Six aimable air nozzles blow from each side wall of an air shower, and the panel that holds them must lie flush in its wall and come off from inside the chamber for filter changes. Its opening is 780 × 1000 mm; from the centre, the nozzles sit at ±205 mm across and at 0 and ±300 mm up, each with a body of Ø139.4, a front rim of Ø160 and a rear sealing ring 150 to 170 mm across, and M5 standoffs wait at ±373 mm, ±150 and ±450 mm up, and on the centre line at ±483 mm, their ends 1.2 mm behind the wall's face. Foam tape, squeezed from 4 to 2.8 mm, seats 16 mm behind that face; the air behind is at 400 Pa, two ribs cross the back at ±150 mm, alcohol is used for wiping, and the yearly need is 400.

The panel is a shallow tray of 1.2 mm DC01, 777 × 997 mm, which leaves a 1.5 mm gap all round in the opening. Its edges fold back 13.2 mm. When the screws pull the sheet onto the standoffs, the edges stop 2.8 mm from the seat, so the tape gets the right squeeze however hard the screws are turned.

Six Ø140 holes clear the nozzle bodies by 0.3 mm all round. The front rim covers the edge by 10 mm, and the sealing ring finds flat metal behind. Ten Ø6 holes leave the M5 screws some play for errors in the folded seat.

The air pushes with 400 × 0.775 = 310 N, or 31 N a screw. The worst strip is the 348 mm between a rib and the panel's end, where two holes take 280 of the 777 mm: about 39 MPa.

Laser cutting and folding suit the flat shape, and powder coat on both sides stands the alcohol.

The model, in build123d:

```python
"""Nozzle panel."""

import math
from build123d import *

T = 1.2
CORNER_GAP = 0.2
OPENING_Y = 390
REBATE_U = 16
GRILLE_Z, NOZZLE_PANEL_Z, SERVICE_Z = (140, 540), (680, 1680), (1680, 2010)
PANEL_GAP = 1.5
TAPE_T = 4
TAPE_SQUEEZE = 1.2
PANEL_H = REBATE_U - TAPE_T + TAPE_SQUEEZE
SCREW_INSET, PANEL_HOLE = 17, 6  # M5, with play for the bends of the rebate
SCREW_Y = OPENING_Y - SCREW_INSET
RAIL_SCREW_Z = (NOZZLE_PANEL_Z[0] + SCREW_INSET, NOZZLE_PANEL_Z[1] - SCREW_INSET)
POST_SCREW_Z = {GRILLE_Z: (200, 480), NOZZLE_PANEL_Z: (730, 1030, 1330, 1630), SERVICE_Z: (1740, 1950)}
NOZZLE_X, NOZZLE_PITCH = 205, 300
NOZZLES = [(s * NOZZLE_X, k * NOZZLE_PITCH) for k in (-1, 0, 1) for s in (-1, 1)]
NOZZLE_CUT = 140
UP = (Align.CENTER, Align.CENTER, Align.MIN)


def middle(span):
    return (span[0] + span[1]) / 2


def strip(path, t, radii=()):
    """Section of folded sheet. The path runs along one face, with the metal on its left; radii: inside, bend by bend."""
    points = [Vector(*p) for p in path]
    ways = [(b - a).normalized() for a, b in zip(points, points[1:])]
    lefts = [Vector(-w.Y, w.X) for w in ways]
    with BuildSketch(mode=Mode.PRIVATE) as section:
        with BuildLine():
            for depth in (0, t):
                here = points[0] + lefts[0] * depth
                for k, (a, b) in enumerate(zip(ways, ways[1:])):
                    turn = math.atan2(a.cross(b).Z, a.dot(b))
                    setback = ((radii[k] if radii else t) + t * (turn > 0)) * math.tan(abs(turn) / 2)
                    start = points[k + 1] - a * setback + lefts[k] * depth
                    Line(here, start)
                    here = points[k + 1] + b * setback + lefts[k + 1] * depth
                    TangentArc(start, here, tangent=a)
                Line(here, points[-1] + lefts[-1] * depth)
            Line(points[0], points[0] + lefts[0] * t)
            Line(points[-1], points[-1] + lefts[-1] * t)
        make_face()
    return section.sketch


def pan(length, width, height, t, lips=(0, 0), gap=CORNER_GAP, r=0):
    """A tray on z = 0 with four flanges folded up and relieved corners; lips: returns on the flanges across x and across y; r: inside radius, if not one thickness."""
    radii, bend = [r or t] * 2, (r or t) + t
    with BuildPart(mode=Mode.PRIVATE) as tray:
        for plane, across, along, lip in ((Plane.XZ, length / 2, width / 2, lips[0]), (Plane.YZ, width / 2, length / 2, lips[1])):
            wall_top, run = height - bend * bool(lip), along - t - gap
            extrude(plane * strip([(-across, wall_top), (-across, 0), (across, 0), (across, wall_top)], t, radii), amount=along - bend, both=True)
            with BuildSketch(plane):  # the flanges run on into the corners
                with Locations(*[(s * (across - t / 2), (wall_top + bend) / 2) for s in (1, -1)]):
                    Rectangle(t, wall_top - bend)
            extrude(amount=run, both=True)
            if lip and plane == Plane.XZ:  # these returns stop short, for the punch of the last bends; beside them the flange rises to its full height
                tab = height + lip - 2 * t
                with Locations((0, 0, wall_top)):
                    with GridLocations(length - t, 2 * run - tab, 2, 2):
                        Box(t, tab, bend, align=UP)
                run -= tab + t
            if lip:
                for path in ([(across, height / 2), (across, height), (across - lip, height)], [(lip - across, height), (-across, height), (-across, height / 2)]):
                    extrude(plane * strip(path, t, radii), amount=run, both=True)
    return tray.part


def holes(plane, places, d, reach):
    """Cuts round holes through whatever lies within reach of the plane."""
    with BuildSketch(plane, mode=Mode.PRIVATE) as circles:
        with Locations(*places):
            Circle(d / 2)
    extrude(circles.sketch, amount=reach, both=True, mode=Mode.SUBTRACT)


def panel_screws(span):
    places = [(s * SCREW_Y, z) for z in POST_SCREW_Z[span] for s in (-1, 1)] + [(0, z) for z in RAIL_SCREW_Z if span == NOZZLE_PANEL_Z]
    return [(y, z - middle(span)) for y, z in places]


def wall_panel(span):
    with BuildPart(mode=Mode.PRIVATE) as panel:
        add(pan(2 * (OPENING_Y - PANEL_GAP), span[1] - span[0] - 2 * PANEL_GAP, PANEL_H, T))
        holes(Plane.XY, panel_screws(span), PANEL_HOLE, T)
    return panel.part


with BuildPart() as panel:
    add(wall_panel(NOZZLE_PANEL_Z))
    holes(Plane.XY, NOZZLES, NOZZLE_CUT, T)

result = panel.part
```
